Conveyor belts turn round small rollers at the ends of their track, and we use 8,000 of these a year. The belt is toothed, 25 mm wide and 2.2 mm thick, with its teeth on the roller.

The roller's axis lies 11.2 mm below the belt's carrying face, and the belt must leave it level with its bed. It turns on a fixed, hardened pin of 8 mm diameter between two walls at least 28.4 mm apart. Two sealed needle cups, each 12 mm outside and 12 mm long, run on that pin. Polymer thrust washers, 8 × 15 × 1.5 mm, go between roller and walls.

At the worst place the belt pulls with 387 N on both sides of the roller, so allow for 774 N. Belt speed is up to 18 m/min. The hall is dry, and nobody will grease anything.

The belt's height fixes the diameter: 2 × (11.2 − 2.2) = 18 mm. Inside it, a needle cup stands only 2 mm over the pin and leaves 3 mm of steel.

I turn the roller from free-cutting steel bar, since it is all short cuts and one long bore, and have it zinc plated against rust. The bore is reamed to 11.98 mm right through. Both cups therefore sit in one straight hole and stay in line. The reaming comes after the plating: a usual zinc coat of 5 to 8 µm would narrow the hole by 0.010 to 0.016 mm and could pinch the needles.

The length is 27.2 mm, which carries the 25 mm belt with 1.1 mm over at each side. Each end has a recess 15.1 mm wide and 1.1 mm deep that centres a thrust washer. The washers stand out 0.4 mm, so the set measures 28 mm and has at least 0.2 mm of play at each wall.

Between the recesses 25 mm remain. The cups are pressed in flush from both ends and leave 1 mm between them. Chamfers of 0.4 mm lead them in and take the outer edges off.

The part in CadQuery (millimetres):

```python
"""Roller, along Z. A needle cup is pressed in from each end, flush with the washer's recess."""

import cadquery as cq

ROLLER_D, ROLLER_L, ROLLER_EDGE = 18, 27.2, 0.4
ROLLER_BORE = 11.98
WASHER_D = 15
WASHER_DEPTH = 1.1

result = (
    cq.Workplane("XY")
    .circle(ROLLER_D / 2)
    .extrude(ROLLER_L / 2, both=True)
    .edges("%CIRCLE")
    .chamfer(ROLLER_EDGE)
    .faces(">Z")
    .workplane()
    .cboreHole(ROLLER_BORE, WASHER_D + 0.1, WASHER_DEPTH)
    .faces("<Z")
    .workplane()
    .circle(WASHER_D / 2 + 0.05)
    .cutBlind(-WASHER_DEPTH)
    .edges("%CIRCLE")
    .edges(cq.selectors.RadiusNthSelector(0))
    .chamfer(ROLLER_EDGE)
)
```
